At each end of a hollow robot joint the wires leave an 18 mm tube and bend toward their plugs. The joint turns a full turn either way, so they twist inside the tube. They must not chafe at its mouth, and no twist may reach a plug.

One part should serve both ends. It sits on a circuit board 1.6 mm thick; z = 0 is the board's outer face. The board's centre hole is 20.4 mm at one end of the joint and 23 at the other. Two M2.5 screws stand 32 mm apart across it. At the tighter end the tube's edge lies at z = −3.4 and turns against the board.

Two bundles pass: a 6.8 mm cable and a 3 mm lead. At the tighter end each is tied on its own, between z = 5 and 12; at the other, only the lead is, and the cable runs on, free to twist, to a tie further along. Dry, up to 60 °C near the boards. 2400 a year.

The guide is a short bush with two upright fingers. Each finger has a notch across its outer face, which would need a slide in a mould, so I print it in PA12 without tooling. At 2400 a year a mould may be worth a second look.

The bush is 20 mm across, so it fits both board holes, and reaches to z = −2.6. That lines the board's edge and stays 0.8 mm clear of the turning tube. Its bore is 17.6 mm, and the mouth flares to 21.6 in a curve that the wires can lean on.

A 2 mm flange with two ears takes the screws. The fingers, 4 mm wide and 12 high, stand on opposite sides, one for each bundle. A tie sits in the notch at z = 9 and can't slip off, so the twist ends there.

The fingers interrupt the mouth's curve. The lead bends over one of them, and where the cable isn't tied it can rub on the other as it twists; square edges would chafe them there. So the edges of both fingers' inner faces, the top one included, are rounded to 1 mm.

The model, in FreeCAD:

```python
"""Wire guide 18. A rounded mouth at each end of the cable tube. One finger takes a tie for the 3 mm lead and the other one, at the tighter end, for the 6.8 mm cable, so their twist ends there."""

import FreeCAD as App
import Part
from FreeCAD import Vector

CLEARANCE = {2.5: 2.9, 3: 3.4, 4: 4.5, 5: 5.5, 6: 6.6, 8: 9, 10: 11}
BOARD = 1.6
GUIDE = dict(screws_at=16, thick=2, ear=6, finger=(2.5, 4, 12), round=1, tie_at=9)

tube_r = 10
tube_bore = tube_r - 1

GUIDE_SCREWS = [Vector(GUIDE["screws_at"], 0, 0), Vector(-GUIDE["screws_at"], 0, 0)]

bore, low, (thick, wide, high) = tube_bore - 0.2, -BOARD - 1, GUIDE["finger"]
flange, ear = GUIDE["thick"], GUIDE["ear"]

inner = bore + 0.1
finger = Part.makeBox(thick, wide, high, Vector(inner, -wide / 2, 0))
rubbed = [e for e in finger.Edges if e.CenterOfMass.x < inner + 0.01 and e.CenterOfMass.z > 0.01]
finger = finger.makeFillet(GUIDE["round"], rubbed)  # the wires bend and rub here; the bottom edge lies inside the flange
tie = Part.makeBox(1.4, wide, 3, Vector(inner + thick - 0.7, -wide / 2, GUIDE["tie_at"] - 1.5))
finger = finger.cut(tie)

guide = Part.makeCylinder(tube_r + 2, flange)
guide = guide.multiFuse(
    [Part.makeBox(2 * GUIDE["screws_at"], ear, flange, Vector(-GUIDE["screws_at"], -ear / 2, 0))]
    + [Part.makeCylinder(ear / 2, flange, p) for p in GUIDE_SCREWS]
    + [Part.makeCylinder(tube_r, -low, Vector(0, 0, low))]
).removeSplitter()
for p in GUIDE_SCREWS:
    guide = guide.cut(Part.makeCylinder(CLEARANCE[2.5] / 2, flange + 2, p - Vector(0, 0, 1)))

mouth = Part.Arc(Vector(bore, 0, 0), Vector(bore + 0.6, 0, 1.4), Vector(bore + 2, 0, flange)).toShape()
sides = Part.makePolygon([
    Vector(bore + 2, 0, flange),
    Vector(0, 0, flange),
    Vector(0, 0, low),
    Vector(bore + 0.4, 0, low),
    Vector(bore, 0, low + 0.8),
    Vector(bore, 0, 0),
])
profile = Part.Face(Part.Wire(sides.Edges + [mouth]))
guide = guide.cut(profile.revolve(Vector(0, 0, 0), Vector(0, 0, 1), 360))

other_finger = finger.rotated(Vector(0, 0, 0), Vector(0, 0, 1), 180)
result = guide.multiFuse([finger, other_finger]).removeSplitter()
Part.show(result)
```
